- The rim of the driven and steered wheel of an indoor truck.
- Tread: polyurethane, 343 mm outside, 270 inside and 114 wide, cast onto this part by a wheel maker.
- Gearbox: a flange 150 in diameter with a spigot of 79.9, 16 long, and five M14 threads on a circle of 118. The flange's face lies 10 to one side of the tread's middle.
- The gearbox reaches into the wheel from that side: a neck of 130 behind the flange, and its wide case from 64 off the tread's middle.
- Loads: 15 kN on the wheel, shocks included, and 1100 N m of torque, both ways.
- The wheel turns on the spot under load, which pushes the tread sideways.
- 120 a year.

The gearbox has to sit inside the wheel, so the rim is a drum with a central web. The web is 20 mm thick, and one face meets the flange 10 mm from the middle. The drum is at least 222 mm wide inside, ample for the 150 mm flange, and its edge stops 7 mm short of the gearbox's case.

Ductile iron suits the shocks, and a sand casting gives the deep hollow with little to cut away. The drum's inside tapers from 24 mm of wall at the web to 18 at the edge, about 7°, so the pattern draws easily.

All faces are turned. The 80 mm bore centres on the spigot, and the 270 mm outside gives the tread an even bond. Five 15.5 mm holes take the bolts: 1100 N m at a radius of 59 is 3.7 kN each, carried by friction between web and flange.

Both sides are alike, so the wheel can't be fitted the wrong way round.

The part in build123d (millimetres):

```python
"""Drive rim."""

import math
from build123d import *

DRIVE_W = 114
RIM_D = 270
CLEAR = {3: 3.4, 4: 4.5, 5: 5.5, 6: 6.6, 8: 9, 10: 11, 12: 13.5, 14: 15.5, 16: 17.5}
CUT = Mode.SUBTRACT


def polar(r, angle, about=(0, 0)):
    return about[0] + r * math.cos(math.radians(angle)), about[1] + r * math.sin(math.radians(angle))


def bolt_circle(d, count, start=0, about=(0, 0)):
    return [polar(d / 2, start + 360 * k / count, about) for k in range(count)]


WHEEL_HOLES = bolt_circle(118, 5)


def rounded(corners):
    """A face from corners (x, y) or (x, y, radius)."""
    face = Face(Wire.make_polygon([c[:2] for c in corners]))
    for x, y, r in (c for c in corners if len(c) > 2):
        face = face.fillet_2d(r, [face.vertices().sort_by_distance((x, y, 0))[0]])
    return face


def discs(d, z0, z1, points=((0, 0),), mode=Mode.ADD):
    add([Solid.make_cylinder(d / 2, z1 - z0, Plane((x, y, z0))) for x, y in points], mode=mode)


def spun(profile):
    """A solid of revolution about Z from its (radius, z) corners."""
    return Solid.revolve(Plane.XZ * rounded(profile), 360, Axis.Z)


r, w = RIM_D / 2, DRIVE_W / 2
half = [(40, 9), (41, 10), (r - 24, 10), (r - 18, w), (r - 1, w), (r, w - 1)]
with BuildPart() as p:
    add(spun(half + [(a, -b) for a, b in reversed(half)]))
    discs(CLEAR[14], -10, 10, WHEEL_HOLES, CUT)

result = p.part
```
